We need the arm that carries one motor of a quadcopter. There are four a craft, 4,800 a year, in mirrored positions, and crews will swap bent ones in the field.

Take the middle of the craft as datum, in mm. For the rear left arm the motor's axis is at (111.5, 96.5). The motor sits on top, held from below by four M3 screws on a 19 mm circle; its bell is 33.5 mm across and should not be the first thing to hit a wall. A soft foot with a 1.6 mm wall goes round the arm's end, held by two of the four screws. The root is clamped between two flat plates by M3 screws at (10, 35) and (18, 26.5), which also locate it. The plates' edge is 111 mm from the motor's axis. The opposite arm's root begins at x = 0, and a circuit board fills the middle out to y = 21. Three 2 mm leads run along the top. Thrust is 20 N upward; a hard landing gives 40 N.

Thrust bends the arm over 111 mm, so I size it as a cantilever. A section of 10.5 × 5 mm gives 20 × 111 / 43.75 = 51 MPa and droops about 1.2 mm in aluminium 7075-T6, which yields near 500 MPa. A hard landing doubles both. The width also lets three 2 mm leads lie side by side.

It is routed flat, with a symmetrical motor end, so the same piece turned over fits the mirrored corners and one spare covers all four. It runs in at 34° to the x axis, which keeps the root beyond y = 22, clear of the board. The root ends in a flat face at x = 0 that butts on its neighbour.

Root holes are 3.05 mm, so the two screws locate the arm. Motor holes are 3.2 mm, round a 7 mm shaft hole. Beyond the motor the arm runs out to a point more than 9 mm past the bell, with a window to save mass. That shields the bell along the arm, but not from a wall straight ahead: in y the bare arm reaches 16.4 mm from the motor's axis, 0.3 mm short of the bell. The foot's wall brings this to 18 mm, so the craft must not fly without its feet. Even then, with the nose more than about 5° down, the bell leads the foot and only the propeller strikes before it.

The model, in build123d:

```python
"""Arm. The origin is the motor's axis. One shape serves all four: two are turned over."""

import math
from build123d import *

MOTOR_X, MOTOR_Y, ARM_ANGLE = 111.5, 96.5, 34
ARM_T = 5
ARM_W = 10.5
MID_POST = (10, 35)
ARM_BOLT = (18, 26.5)
M3_HOLE = 3.2
ROOT_HOLE = 3.05  # the two screws of each arm are its dowels too
ARM_TIP = [(27, 0, 1.5), (21, 6, 14), (12.5, 9.3, 3), (9.5, 11.7, 3), (3.5, 11.7, 3), (0.5, 10.5, 4), (-2.5, 11.7, 3), (-9.5, 11.7, 4)]
ARM_NECK, ARM_ROOT_AT, SHAFT_HOLE = -17, -105, 7
ARM_WINDOW = [(23, 0, 1.6), (14.3, 4.6, 1.6), (12.3, 0, 3)]
ARM_ROOT = [(15, 40, 3), (7, 40.5, 3), (0, 37.5, 0.5), (0, 24.5, 0.5), (10, 24.5, 3), (13.5, 22, 2), (20.5, 22, 2), (23.7, 26.5, 3)]  # left and right butt on the centre line
MOTOR_PCD = 19
CUT = Mode.SUBTRACT


def rounded(corners, grow=0.0):
    """A face through corners (x, y, radius), its edges moved outward by grow."""
    points = [Vector(x, y) for x, y, _ in corners]
    sense = math.copysign(1, sum(a.cross(b).Z for a, b in zip(points, points[1:] + points[:1])))
    bends = []
    for k, (p, (_, _, r)) in enumerate(zip(points, corners)):
        a, b = (p - points[k - 1]).normalized(), (points[(k + 1) % len(points)] - p).normalized()
        turn = math.atan2(a.cross(b).Z, a.dot(b))
        if abs(turn) < 1e-6:
            continue
        right = Vector((a + b).Y, -(a + b).X).normalized()
        p += right * (sense * grow / math.cos(turn / 2))
        r = r and max(r + grow * sense * math.copysign(1, turn), 0.3)
        back, inset = r * abs(math.tan(turn / 2)), math.copysign(r / math.cos(turn / 2) - r, turn)
        bends.append((p - a * back, p - right * inset, p + b * back))
    edges = []
    for bend, following in zip(bends, bends[1:] + bends[:1]):
        if (bend[0] - bend[2]).length > 1e-6:
            edges.append(Edge.make_three_point_arc(*bend))
        edges.append(Edge.make_line(bend[2], following[0]))
    face = Face(Wire(edges))
    return face if face.normal_at().Z > 0 else -face


def flipped(corners, sx=-1, sy=1):
    return [(sx * x, sy * y, r) for x, y, r in corners]


def about_x(half):
    return half + flipped([c for c in half[::-1] if c[1]], 1, -1)


def pair(at):
    return [(-at[0], at[1]), at]


def four(at):
    return pair((at[0], -at[1])) + pair(at)


MOTOR_HOLES = four((MOTOR_PCD / 2 * math.cos(math.pi / 4),) * 2)


def on_arm(x, y, *rest):
    """A place in the craft's rear left quarter, in that arm's own coordinates."""
    p = Vector(x - MOTOR_X, y - MOTOR_Y).rotate(Axis.Z, -ARM_ANGLE)
    return p.X, p.Y, *rest


side = ARM_TIP + [(ARM_NECK, ARM_W / 2, 6), (ARM_ROOT_AT - 4, ARM_W / 2, 6)]
other = ARM_TIP[1:] + [(ARM_NECK, ARM_W / 2, 6), (ARM_ROOT_AT - 3, ARM_W / 2, 3)]
with BuildPart() as arm:
    with BuildSketch():
        add(rounded(side + [on_arm(*c) for c in ARM_ROOT] + flipped(other[::-1], 1, -1)))
        add(rounded(about_x(ARM_WINDOW)), mode=CUT)
        Circle(SHAFT_HOLE / 2, mode=CUT)
        with Locations(*MOTOR_HOLES):
            Circle(M3_HOLE / 2, mode=CUT)
        with Locations(on_arm(*MID_POST), on_arm(*ARM_BOLT)):
            Circle(ROOT_HOLE / 2, mode=CUT)
    extrude(amount=ARM_T)

result = arm.part
```
